- Lifts one corner of a 32 g quadcopter; turns clockwise seen from above.
- Sits on a plain steel motor shaft, 0.8 mm across, which stands 5.0 mm out of the motor's bush. It must not rub on the bush.
- Thrust: 0.08 N in hover at 20,000 rpm, 0.15 N at full throttle at 27,000 rpm. The motor has 0.33 and 0.6 mN m for these.
- Room: 26 mm radius about the shaft, from the bush's top up to 15 mm above it.
- It is pushed on by hand, with no screw or glue, and must survive striking furniture.
- Dry air, 5 to 35 °C.
- 200,000 a year.

Thrust for little torque asks for a large disc, so the two blades reach 23.4 mm, which leaves 2.6 mm of the room free. Pitch falls from 33° near the hub to 12° at the tip, because the blade meets the air at a flatter angle as its speed rises. The chord is widest, 6.4 mm, at mid-span.

PA6 is tough enough for strikes and for a press fit, and it fills the 0.45 mm blade edges in a polished mould. One blade weighs about 0.08 g, centred at 12 mm radius. At 27,000 rpm it pulls with 8 N on some 2.6 mm² at the hub: about 3.1 MPa, which is low for nylon.

The bore grips with three flats, 0.05 mm under the shaft's size, which the shaft crushes; a full round bore that tight would be more sensitive to tolerance. It is blind and 4.3 mm deep, so it stops on the shaft's tip with the hub 0.7 mm clear of the bush. The grip is to be tested.

The part in CadQuery (millimetres):

```python
"""Propeller A. Turns clockwise from above.

z = 0 is the hub's underside, 0.7 mm above the top of the motor's bush, and the shaft's axis is x = y = 0.
MOTOR_Z (the motor's underside) and PROP_Z (the hub's) are heights above the floor on which the quadcopter stands;
SHAFT_TOP is measured from the motor's underside.
"""

import math
import cadquery as cq

MOTOR_Z = 5.9
SHAFT_D, SHAFT_TOP = 0.8, 22.1
PROP_Z, HUB_D, HUB_H, BLADE_Z = 23.7, 3.3, 6.8, 4.3
HUB_EYE, HUB_EYE_DEPTH, HUB_BLEND = 1.1, 1.5, 0.5
HUB_STEP = 1.8  # over this width the mould's parting steps down to the gate under the hub
HUB_BORE, HUB_GRIP = SHAFT_D + 0.2, SHAFT_D - 0.05  # three flats in the bore are crushed by the shaft
HUB_BORE_DEPTH = MOTOR_Z + SHAFT_TOP - PROP_Z  # its floor stops on the shaft's tip, clear of the motor's bush
BLADE = [  # radius, chord in plan, pitch angle, thickness
    (1, 2.2, 40, 1), (3.5, 3.6, 33, 0.9), (7, 5.4, 25, 0.8), (11.5, 6.4, 19, 0.75), (16, 6, 15, 0.7),
    (19.5, 4.8, 13, 0.7), (22, 3.2, 12, 0.65), (23, 2, 12, 0.65), (23.4, 0.9, 12, 0.6)]
BLADE_EDGE = 0.45  # land at the leading and trailing edge


def turned(*rings):
    """A round body through rings (z, diameter)."""
    points = [(0, rings[0][0]), *((d / 2, z) for z, d in rings), (0, rings[-1][0])]
    return cq.Workplane("XZ").polyline(points).close().revolve(360, (0, 0, 0), (0, 1, 0))


def blade_section(radius, chord, pitch, thick, hand):
    """A flat-bottomed aerofoil with its leading edge raised; hand 1 turns anticlockwise from above."""
    rise, edge = chord / 2 * math.tan(math.radians(pitch)), BLADE_EDGE / 2
    nose, tail = hand * chord / 2, -hand * chord / 2
    back = (0, BLADE_Z - edge + thick / math.cos(math.radians(pitch)))
    return (
        cq.Workplane("YZ", origin=(radius, 0, 0))
        .moveTo(nose, BLADE_Z + rise + edge)
        .lineTo(nose, BLADE_Z + rise - edge)
        .lineTo(tail, BLADE_Z - rise - edge)
        .lineTo(tail, BLADE_Z - rise + edge)
        .threePointArc(back, (nose, BLADE_Z + rise + edge))
        .wire()
        .val()
    )


hand = -1

prop = turned((0, HUB_D - 0.1), (BLADE_Z, HUB_D), (HUB_H, HUB_D - 0.1)).edges(">Z").fillet(HUB_BLEND)
step = turned((0, HUB_D + 0.1), (BLADE_Z, HUB_D)).intersect(
    cq.Workplane("XY").box(HUB_STEP, 10, BLADE_Z, centered=(True, True, False))
)
blade = cq.Workplane(obj=cq.Solid.makeLoft([blade_section(*row, hand) for row in BLADE]))
prop = prop.union(step).union(blade).union(blade.rotate((0, 0, 0), (0, 0, 1), 180))

# A blind bore with three flats behind a lead-in, and the dimple in the hub's top
bore = (
    cq.Workplane("XY").circle(HUB_BORE / 2).extrude(HUB_BORE_DEPTH)
    .intersect(cq.Workplane("XY").polygon(3, HUB_GRIP / math.cos(math.pi / 3)).extrude(HUB_BORE_DEPTH))
)
prop = (
    prop.cut(bore)
    .cut(turned((0, HUB_BORE + 0.3), (0.5, HUB_GRIP - 0.1)))
    .cut(turned((HUB_H - HUB_EYE_DEPTH, HUB_EYE - 0.1), (HUB_H, HUB_EYE)))
)

result = prop
```
